- Driving half of a slip clutch in a toy car's steering. It must slide back and skip when a child overrules the motor.
- Datum: middle plane of the clutch's face teeth, + toward the spring.
- Driven by a nylon pinion: 12 teeth, module 1, 20°, shifted out by 0.35 modules, 34 mm away, from -2.2 to 10.2 mm, where a 42.7 mm wheel begins on the same axis. It must turn 4.67 times slower.
- Partner: a nylon flange 38 mm across, its face at -0.75 mm, with a recess 12.5 mm wide and 1 mm deep at its centre.
- Runs and slides on a fixed 6 mm steel shaft.
- Spring: a 12 mm washer pushes at 18.75 mm with 77 N, rising 8.6 N for each mm.
- Slip must start near 0.8 N m with grease at a friction of 0.08.
- The last gear's hub, 22.4 mm across, stands 45.6 mm from this axis.
- 50,000 a year, greased, damp air.

Slip torque sets the face teeth. With 30° ramps at a mean radius of 15 mm, 77 N gives 77 × 0.015 × tan(30° + 4.6°) = 0.80 N m. There are 16 teeth with round crests, and they part after 1.25 mm of travel. The torque rises with friction, so the grease matters.

The rim has 56 teeth, 9 mm wide and 57.5 mm across. The pinion is long enough to keep them in full mesh while the wheel backs off.

A wheel that cocked on its shaft would stick instead of slipping, so the bore is 20 mm long and 14 mm of it is parallel. The hub runs back to the washer. The face teeth sit in a shallow dish that takes the flange, on a 2.5 mm web stiffened by six ribs behind.

Acetal slides well on steel and on both nylon partners. Injection moulding forms the gear with its face teeth; two core pins meet inside the bore.

The model, in CadQuery:

```python
"""Clutch wheel. The middle plane of its face teeth lies at Z = 26.75 and the spring toward -Z, so the brief's + is -Z here."""

from math import acos, cos, degrees, pi, radians, sin, tan
import cadquery as cq


def polar(r, angle):
    return r * cos(radians(angle)), r * sin(radians(angle))


MESH_3 = (1, 12, 56, 1.1)
PRESSURE_ANGLE, SHIFT, BACKLASH = 20, 0.35, 0.2  # shift and backlash in modules; pinions are shifted outward, wheels inward
PINION_ADDENDUM, TIP_CLEARANCE = 0.95, 0.3
TOOTH_DRAFT = 0.6  # a wheel and its pinion taper opposite ways, so that their flanks lie parallel
RIM = 2.2
CLUTCH_WHEEL_Z = (19, 28)
BORE_PLAY = 0.2
WALL, RIB, DRAFT, FINE_DRAFT = 2.5, 1.4, 1.5, 0.6
INSIDE_R = 0.8
SHAFT_D = 6
DETENTS, DETENT_R, DETENT_RAMP = 16, (12, 18), 30  # a ring of face teeth on each half; the ramp's angle holds at their mean radius
DETENT_Z, DETENT_ROOT, DETENT_CREST = 26.75, 0.75, 0.45  # their middle plane, their roots' distance from it, and the height that is rounded
CLUTCH_FLOOR = DETENT_Z - DETENT_ROOT
BORE_LAND = 14  # parallel, so that the wheel slides without cocking
CLUTCH_HUB_D = 11.7
CLUTCH_HUB_END = 8


def slope(angle):
    return tan(radians(angle))


def turned(*profile):
    """A body of revolution about Z from (radius, z) corners."""
    return cq.Workplane("XZ").polyline(profile).close().revolve(360, (0, 0, 0), (0, 1, 0))


def post(d, z0, z1, angle=FINE_DRAFT):
    """A round boss or hole, d across at z0, narrowing toward z1."""
    return turned((0, z0), (d / 2, z0), (d / 2 - abs(z1 - z0) * slope(angle), z1), (0, z1))


def around(body, count, start):
    """Copies of a body, evenly spaced about Z."""
    return cq.Compound.makeCompound(
        [body.rotate(cq.Vector(0, 0, 0), cq.Vector(0, 0, 1), start + 360 * k / count) for k in range(count)]
    )


def rib(r0, r1, z0, z1, width=RIB):
    """A rib along +X from r0 to r1, width thick at z0, narrowing toward z1."""
    half, end = width / 2, width / 2 - abs(z1 - z0) * slope(FINE_DRAFT)
    return (
        cq.Workplane("YZ", origin=(r0, 0, 0))
        .polyline([(-half, z0), (half, z0), (end, z1), (-end, z1)])
        .close()
        .extrude(r1 - r0)
        .val()
    )


def running_bore(d, z0, z1, land):
    """The bore of a gear on a pin of d: two core pins meet at its middle, and have draft beyond a parallel land."""
    r, middle = (d + BORE_PLAY) / 2, (z0 + z1) / 2
    mouth = r + (z1 - z0 - land) / 2 * slope(FINE_DRAFT)
    waist = [(r, middle - land / 2), (r, middle + land / 2)]
    return turned((0, z0), (mouth + 0.3, z0), (mouth, z0 + 0.3), *waist, (mouth, z1 - 0.3), (mouth + 0.3, z1), (0, z1))


def gear_sizes(mesh):
    """Module, teeth, shift and root radius of a mesh's wheel."""
    module, teeth, shift = mesh[0], mesh[2], -SHIFT
    dedendum = PINION_ADDENDUM + TIP_CLEARANCE
    return module, teeth, shift, module * (teeth / 2 + shift - dedendum)


def tooth_outline(mesh, z, thin=0.0):
    """Involute teeth with round roots, one of them on +X; thin comes off all round."""
    module, teeth, shift, root = gear_sizes(mesh)
    pitch, angle = module * teeth / 2, radians(PRESSURE_ANGLE)
    base, tip = pitch * cos(angle), pitch + module * (mesh[3] + shift) - thin
    foot = max(base, root + 0.3 * module)

    def half_tooth(r):
        roll = acos(min(base / r, 1))
        return degrees((pi / 2 + 2 * shift * tan(angle)) / teeth + tan(angle) - angle - tan(roll) + roll - BACKLASH * module / 4 / pitch - thin / base)

    def point(r, at):
        return cq.Vector(*polar(r, at), z)

    radii = [foot + (tip - foot) * share for share in (0, 0.15, 0.4, 0.7, 1)]
    edges = []
    for k in range(teeth):
        at, step = 360 * k / teeth, 360 / teeth
        up = [point(r, at - half_tooth(r)) for r in radii]
        down = [point(r, at + half_tooth(r)) for r in radii[::-1]]
        edges += [
            cq.Edge.makeSpline(up, parameters=[0, 0.15, 0.4, 0.7, 1]),
            cq.Edge.makeThreePointArc(up[-1], point(tip, at), down[0]),
            cq.Edge.makeSpline(down, parameters=[0, 0.3, 0.6, 0.85, 1]),
            cq.Edge.makeThreePointArc(down[-1], point(root - thin, at + step / 2), point(foot, at + step - half_tooth(foot))),
        ]
    return cq.Wire.assembleEdges(edges)


def toothed(mesh, z0, z1):
    """A solid gear from z0 to z1, with draft toward z1 and its true thickness at its middle."""
    middle, taper = (z0 + z1) / 2, slope(TOOTH_DRAFT if z1 > z0 else -TOOTH_DRAFT)
    outlines = [tooth_outline(mesh, z, (z - middle) * taper) for z in (z0, z1)]
    return cq.Workplane(obj=cq.Solid.makeLoft(outlines, True))


def dish(r, mouth, floor):
    """A round pocket with draft and a radius at its floor."""
    return post(2 * r, mouth, floor, DRAFT).faces(">Z" if floor > mouth else "<Z").edges().fillet(INSIDE_R)


def detents():
    """A ring of face teeth with round crests, pointing up. Every line of a flank aims at the axis, so the flanks bear along their whole length as they ride up."""
    spread = slope(90 / DETENTS)
    apex = sum(DETENT_R) / 2 * spread * slope(DETENT_RAMP)

    def flank(r, side, height):
        return side * r * spread * (1 - height / apex), DETENT_Z + height

    sections = []
    for r in DETENT_R:
        left, right = ([flank(r, side, height) for height in (-DETENT_ROOT, apex - DETENT_CREST)] for side in (-1, 1))
        sections.append(
            cq.Workplane("YZ", origin=(r, 0, 0))
            .polyline([*left[::-1], *right])
            .bezier([right[1], flank(r, 0, apex), left[1]])
            .wire()
            .val()
        )
    return around(cq.Solid.makeLoft(sections, True), DETENTS, 180 / DETENTS)


back, front = CLUTCH_WHEEL_Z
rim, under = gear_sizes(MESH_3)[3] - RIM, CLUTCH_FLOOR - WALL

result = (
    toothed(MESH_3, front, back)
    .cut(dish(rim, back, under))
    .cut(dish(rim, front, CLUTCH_FLOOR))
    .union(post(CLUTCH_HUB_D, under, CLUTCH_HUB_END))
    .union(post(CLUTCH_HUB_D, CLUTCH_FLOOR, front))
    .union(around(rib(SHAFT_D - 1, rim + 0.5, under, back + 1.5), 6, 30))
    .union(detents())
    .cut(running_bore(SHAFT_D, CLUTCH_HUB_END, front, BORE_LAND))
)
```
